An endless toothed track drives one side of a pool-cleaning robot and must grip where the floor is uneven. There is no tensioner, and it is fitted by hand over the last wheel's flange.

Positions are (x from the middle, height above floor), in mm:
- Driving pulley, 14 teeth, at (0, 153); rollers, 18 teeth, at (±172.5, 47). Pitch 11.2 on the pitch line, wheel tips 2.05 inside it. Tooth gaps are 5.7 wide at the tip, 3.5 at the root and 3.4 deep.
- Smooth guide wheels, Ø46, at (±68, 130), press on the track's back.
- A seven-tooth pinion at (0, 27.4) runs on the lower run. Under it a fixed shoe, 30 long, fills heights 10.3 to 12.5 and reaches 12.5 out from the side wall.
- A fixed rib in the side cover arches over the top 110° of the pulley, at radius 34.4 about its axis. It covers the track from 16 out from the wall.
- Free width between flanges: 4.2 to 24.8 from the wall.

Torque at the pulley is 4 N m rated and 6.5 N m at most, reversing. Chlorinated water, up to 34 °C. Quantity: 80,000 a year.

With no tensioner, the track has to supply its own tension. It is injected as an endless loop in polyether TPU of 95 Shore A (polyester grades break down in warm water), 973 mm long, and stretched to the 986 mm that 88 teeth at 11.2 pitch need. That 1.3 % gives about 55 N and still lets a hand work it over a flange.

The belt is 4 × 20 mm. The pull is 4 N m / 0.025 m = 160 N, so 160 / 80 = 2 MPa, about 4 % stretch at a modulus near 50 MPa. At 6.5 N m it is 260 N, 3.25 MPa and about 6.5 %. The 4 mm thickness also puts the pitch line 2 mm above the wheel tips.

The 55 N does not keep the whole track taut under load. With the pull shared by both rollers, that would take about 160 / 2 = 80 N. So at 4 N m the slack run goes loose, by about 25 / (50 × 80) × 973 = 6 mm. At 6.5 N m it is 75 / (50 × 80) × 973 = 18 mm, and more once the TPU has relaxed. The rib over the pulley then keeps the track in mesh with the pulley: the lugs meet it after 1.2 mm, and the teeth are 3 mm high.

Nothing holds the track down on the rollers, and the slack run enters one of them. To skip there, the track must rise 3 mm round about 170° of the wheel, which takes 3 × 2.97 = 9 mm of slack. A new track has less than that at 4 N m, but twice as much at 6.5 N m. This is still to be tested: at 6.5 N m, both ways, with a track that has relaxed in water at 34 °C. If it skips, the side cover needs a like rib over each roller.

Teeth are 3 mm high and 4.6 wide at the root, tapered to enter the gaps. Outside, a lug 6.2 mm high stands on every second tooth, for grip on uneven ground and for the guide wheels to run on. Each lug is notched at its root over the inner part of its width, so it passes the shoe.

CAD program (build123d, mm):

```python
"""Track. Polyurethane of 95 Shore A: 4 % stretch at the gearmotor's rated torque.

It is drawn lying down: X along the robot from its middle, Y up from the floor, Z outward from the side wall. Names in _Z are heights, drawn along Y.
"""

import functools
import math
from build123d import *

CUT = Mode.SUBTRACT
ROLLER_X, ROLLER_R = 172.5, 47  # it stands on brushes and foam rings; the track lugs ride just clear of a flat floor
PULLEY_Z = 153
GUIDE_X, GUIDE_Z, GUIDE_R = 68, 130, 23
TRACK_TEETH, ROLLER_TEETH, PULLEY_TEETH, PINION_TEETH = 88, 18, 14, 7
TOOTH_PITCH = 11.2  # of the stretched track; an outer lug stands on every second tooth
BELT, LUG_H, LUG_W, TOOTH_H, TOOTH_W = 4, 6.2, 6.5, 3, 4.6
TRACK_SHORT = 1.7  # the track is drawn at its free length, 973, this far inside each wheel; stretched on to 986, it pulls with 55 N
TRACK_IN, TRACK_OUT = 4.5, 24.5
SHOE_OUT = 12.5
SHOE_THICK = 2.2
ROLLER_PITCH_R, PULLEY_PITCH_R, PINION_PITCH_R = (n * TOOTH_PITCH / math.tau for n in (ROLLER_TEETH, PULLEY_TEETH, PINION_TEETH))


def both(half):
    """A symmetric list of corners from its right half."""
    return [*half, *[(-p[0], *p[1:]) for p in half[::-1] if p[0]]]


def polar(r, degrees):
    return r * math.cos(math.radians(degrees)), r * math.sin(math.radians(degrees))


def corners(points):
    """Each corner with its radius and the directions in and out."""
    spots = [Vector(*p[:2]) for p in points]
    for k, p in enumerate(points):
        yield spots[k], p[2] if len(p) > 2 else 0, (spots[k] - spots[k - 1]).normalized(), (spots[(k + 1) % len(spots)] - spots[k]).normalized()


def outline(points, z=0, on=Plane.XY):
    """A sketch through corners (x, y) or (x, y, radius)."""
    bends = []
    for p, r, a, b in corners(points):
        half = math.acos(max(-1, min(1, a.dot(b)))) / 2
        bends.append((p - a * r * math.tan(half), p + (b - a).normalized() * r * (1 / math.cos(half) - 1), p + b * r * math.tan(half)) if r else (p,))
    edges = []
    for bend, following in zip(bends, bends[1:] + bends[:1]):
        if len(bend) > 1:
            edges.append(Edge.make_three_point_arc(*bend))
        edges.append(Edge.make_line(bend[-1], following[0]))
    return on.offset(z).from_local_coords(Face(Wire(edges)))


TRACK_SIDE = [(ROLLER_X - TRACK_SHORT, ROLLER_R, ROLLER_PITCH_R), (GUIDE_X, GUIDE_Z, TRACK_SHORT - GUIDE_R - LUG_H - BELT / 2)]
TRACK_WHEELS = both([*TRACK_SIDE, (0, PULLEY_Z - TRACK_SHORT, PULLEY_PITCH_R)])


def track_line(out=0):
    """The track's pitch line, or a line beside it, from the middle of the lower run: round the rollers, under the guide wheels, over the pulley."""
    runs = [math.degrees(math.atan2(z1 - z0, x1 - x0) - math.asin((r1 - r0) / math.hypot(x1 - x0, z1 - z0)))
            for (x0, z0, r0), (x1, z1, r1) in zip(TRACK_WHEELS[-1:] + TRACK_WHEELS, TRACK_WHEELS)]
    start = here = Vector(0, ROLLER_R - ROLLER_PITCH_R - out)
    edges = []
    for (x, z, r), a, b in zip(TRACK_WHEELS, runs, runs[1:] + runs[:1]):
        wrap = (b - a) % 360 if r > 0 else -((a - b) % 360)
        arc = [Vector(x, z) + Vector(*polar(r + out, a + wrap * t - 90)) for t in (0, 0.5, 1)]
        edges += [Edge.make_line(here, arc[0]), Edge.make_three_point_arc(*arc)]
        here = arc[2]
    return Wire([*edges, Edge.make_line(here, start)])


@functools.cache
def track_teeth():
    """Where each inner tooth stands, and the track's heading there."""
    line = track_line()
    return [(line @ t, math.degrees(math.atan2((line % t).Y, (line % t).X))) for t in (k / TRACK_TEETH for k in range(TRACK_TEETH))]


places = [Location(p, (0, 0, heading)) for p, heading in track_teeth()]
tooth = outline(both([(TOOTH_W / 2, 0), (TOOTH_W / 2, BELT / 2), (TOOTH_W / 2 - 1, BELT / 2 + TOOTH_H)]))
lug = outline(both([(LUG_W / 2 - 0.2, -BELT / 2 - LUG_H, 0.8), (LUG_W / 2 + 0.1, -0.5)]))
with BuildPart() as track:
    with BuildSketch(Plane.XY.offset(TRACK_IN)):
        add(Face(track_line(BELT / 2), [track_line(-BELT / 2)]))
        add([tooth.moved(p) for p in places] + [lug.moved(p) for p in places[::2]])
    extrude(amount=TRACK_OUT - TRACK_IN)
    with BuildSketch(Plane.XY.offset(TRACK_IN)):  # each lug has a notch at its root for the shoe
        add(Face(track_line(BELT / 2 + SHOE_THICK + 1), [track_line(BELT / 2)]))
    extrude(amount=SHOE_OUT + 0.8 - TRACK_IN, mode=CUT)

result = track.part
```
